The suction fan in a household robot must sit quietly and without leaks between the floor below it and the air duct above it. We want one seat design to serve both ends: two per robot, 600,000 a year.

All diameters are about the fan's axis. Each gap, below and above, is 2 mm high. The fan's foot is flat and 51 mm across. On the floor, a locating ring of 33 mm outer diameter stands 1.4 mm high. At the top, the inlet neck is 26 mm across and enters a 26.6 mm hole in the duct. The fan's upper face is flat out to 60 mm. The duct's flat underside is not round: on two sides its edge comes within 18.6 mm of the axis.

The fan weighs 170 g and spins at up to 20,000 rpm. The duct runs up to 5.5 kPa below the air around it. Side location and turning are dealt with elsewhere.

Both ends need something soft that fills a 2 mm gap, so the seat is a ring of foam 3 mm thick. Closing the gap squeezes it by a third. That clamps the fan without screws, keeps its hum out of the floor and duct, and takes up moulding tolerances.

The hole is 33 mm, so the lower seat drops over the locating ring and is centred by it. At the top, the same hole leaves 3.5 mm round the inlet neck, and the foam cannot be drawn into the airflow. The outside is 46 mm, which stays on the 51 mm foot.

That leaves a band 6.5 mm wide on the floor. At the top, the duct's edge crosses the seat on two sides, and only 18.6 - 16.5 = 2.1 mm of the band is squeezed there. In closed-cell foam that still closes the path round the neck against the duct's suction, but only if the seat is centred. Nothing on the fan centres it, and a seat 2.1 mm off leaks. So the upper seat must be glued to the fan round a loose collar, 26.2 mm inside and 32.8 mm outside, which is then lifted off. The collar keeps the seat within 0.2 mm of the neck's centre; the neck has 0.3 mm of play in the duct's hole, so 1.6 mm of the band stays under the duct.

A flat ring is die cut from sheet, and one die serves both positions.

CAD program (CadQuery, mm):

```python
"""Fan seat."""

import cadquery as cq

FOAM = 3

seat = cq.Workplane("XY").circle(46 / 2).circle(33 / 2).extrude(FOAM)

result = seat
```
